Under each motor fairing of a drone, an opening gives access to the motor's controller. A cover is wanted that shuts it and cools the controller. The origin is on the motor's axis, with x along the arm.

- Opening: 44 mm along x by 26 mm, corners 6 mm, in a flat underside.
- Threaded M3 inserts, 4 mm deep, at y ±19.
- Air vents in the underside begin 25.5 mm from the axis and must stay open.
- The controller, 28 × 24 × 10 mm, is taped on top in the middle with a 27 × 22 mm thermal pad. Its plugs stick out at both x ends.
- Rain falls past the motor on to the cover and must not collect under the plugs.
- The cover comes off for repair. It hangs in the open air; 900 a year.

The controller's heat has to get out through the cover, so it is metal: a 1.5 mm disc of 6061, laser-cut, tumbled and painted on the outside. A flat disc needs no tool and lies tight on the underside.

At 50 mm across it stops 0.5 mm short of the vents, yet overlaps the opening by 1.5 mm at the corners and 3 mm at the ends. Two 3.4 mm holes at y ±19 take the screws; an M3 × 5 then reaches 3.5 mm into its insert.

Rain leaves by two slots of 22 × 6 mm at x ±17.5. Each begins 0.5 mm beyond the controller's end and so lies right under a row of plugs. The middle stays whole, so the thermal pad touches metal over its full area.

CAD program (FreeCAD, mm):

```python
"""Cup cover."""

import FreeCAD as App
import Part
from FreeCAD import Vector

M3_CLEAR = 3.4
PLATE_T = 1.5
COVER_D, COVER_SCREW_Y = 50, 19  # the speed controller's heat sink, in the open air under the cup
COVER_DRAIN, COVER_DRAIN_X = (22, 6), 17.5  # rain leaves by a slot under each row of plugs
COVER_SCREWS = [(0, COVER_SCREW_Y), (0, -COVER_SCREW_Y)]


def drain_slot(x):
    length, width = COVER_DRAIN
    r = width / 2
    y = length / 2 - r
    edges = [
        Part.LineSegment(Vector(x + r, -y, 0), Vector(x + r, y, 0)).toShape(),
        Part.Arc(Vector(x + r, y, 0), Vector(x, y + r, 0), Vector(x - r, y, 0)).toShape(),
        Part.LineSegment(Vector(x - r, y, 0), Vector(x - r, -y, 0)).toShape(),
        Part.Arc(Vector(x - r, -y, 0), Vector(x, -y - r, 0), Vector(x + r, -y, 0)).toShape(),
    ]
    return Part.Face(Part.Wire(edges)).extrude(Vector(0, 0, PLATE_T))


cover = Part.makeCylinder(COVER_D / 2, PLATE_T)
for x, y in COVER_SCREWS:
    cover = cover.cut(Part.makeCylinder(M3_CLEAR / 2, PLATE_T, Vector(x, y, 0)))
for x in (COVER_DRAIN_X, -COVER_DRAIN_X):
    cover = cover.cut(drain_slot(x))

result = cover
Part.show(result)
```
